Two shearing blades of a hand cable cutter turn against each other on this part. Measure from the plane where they meet.

- In front: the moving blade, 7 mm thick, with an 8 mm bore. It turns through most of a half circle in every cut.
- Behind: the fixed blade, 5.8 mm thick. Its hole is 8.05 mm across, with two flats 7.05 mm apart.
- Behind that: a standard M6 washer, 1.6 mm thick, and a thin M6 lock nut with a plastic insert.
- The blades need about 0.06 mm of play in total. The user must be able to reset it with one spanner as they wear, and the turning blade must not disturb it.
- Side load at the meeting plane: up to 12 kN.
- The cable passes about 7 mm from the axis, so nothing may stand out further than that.
- Yearly need: 20,000.

A headed and shouldered shape in this number suits cold heading. The steel is 42CrMo4, hardened, with the shoulder ground to 7.96 mm for the 8 mm bore.

Two flats, 6.95 mm apart, hold the screw in the fixed blade's hole, so the moving blade can't turn it and the nut needs only one spanner. The shoulder is 12.36 mm long and ends 0.5 mm short of the back face. The nut can therefore draw the blades together by that much. The flats begin 0.5 mm in front of the meeting plane, so the round part doesn't jam in the keyed hole as the screw is drawn back.

The flats leave 47 mm² at the shear plane: 12,000 / 47 = 255 MPa. The head is 10.8 mm across, which keeps it 5.4 mm from the axis and clear of the cable. The M6 end passes right through the nut.

CAD program (OpenSCAD, mm):

```openscad
/* Pivot screw. z = 0 is the underside of the head, 7.06 mm in front of the plane where the blades meet; +z points to the front. */

$fn = 96;
eps = 0.01;

WALL_T = 5.8;
BLADE_T = 7;
BLADE_PLAY = 0.03;
PIVOT_D = 7.96;
PIVOT_THREAD = 6;
PIVOT_L = 23;
FLATS_W = 6.95;
TAKE_UP = 0.5;
HEAD_Z = BLADE_T + 2 * BLADE_PLAY;
SHOULDER_L = HEAD_Z + WALL_T - TAKE_UP;
FLATS_Z = TAKE_UP - HEAD_Z;
HEAD_D = 10.8;
HEAD_RIM = 2.2;
HEAD_H = 3.6;
// the header's punch has straight sides
CROSS_L = 6;
CROSS_W = 1.1;
CROSS_CORE = 0.7;
CROSS_DEPTH = 2.8;

r = PIVOT_THREAD / 2;
shoulder = PIVOT_D / 2;
dome_h = HEAD_H - HEAD_RIM;
dome_r = (pow(HEAD_D / 2, 2) + pow(dome_h, 2)) / (2 * dome_h);
dome_angle = asin(HEAD_D / 2 / dome_r);
dome_steps = 16;

module cross() {
    for (a = [0, 90])
        rotate(a) square([CROSS_L, CROSS_W], center = true);
    hull()
        for (a = [0, 90])
            rotate(a) square([CROSS_W + 2 * CROSS_CORE, CROSS_W], center = true);
}

module screw() {
    rotate_extrude()
        polygon(concat(
            [[0, -PIVOT_L], [r - 0.6, -PIVOT_L], [r, 0.6 - PIVOT_L], [r, -SHOULDER_L], [shoulder, -SHOULDER_L], [shoulder, 0],
             [HEAD_D / 2, 0], [HEAD_D / 2, HEAD_RIM]],
            [for (i = [1 : dome_steps])
                let (a = dome_angle * (1 - i / dome_steps))
                [dome_r * sin(a), HEAD_H - dome_r * (1 - cos(a))]]
        ));
}

module flats() {
    for (side = [-1, 1])
        translate([side * (FLATS_W / 2 + 1), 0, FLATS_Z - (WALL_T + eps) / 2])
            cube([2, PIVOT_D, WALL_T + eps], center = true);
}

module recess() {
    translate([0, 0, HEAD_H - CROSS_DEPTH])
        linear_extrude(CROSS_DEPTH + eps) cross();
}

difference() {
    screw();
    flats();
    recess();
}
```
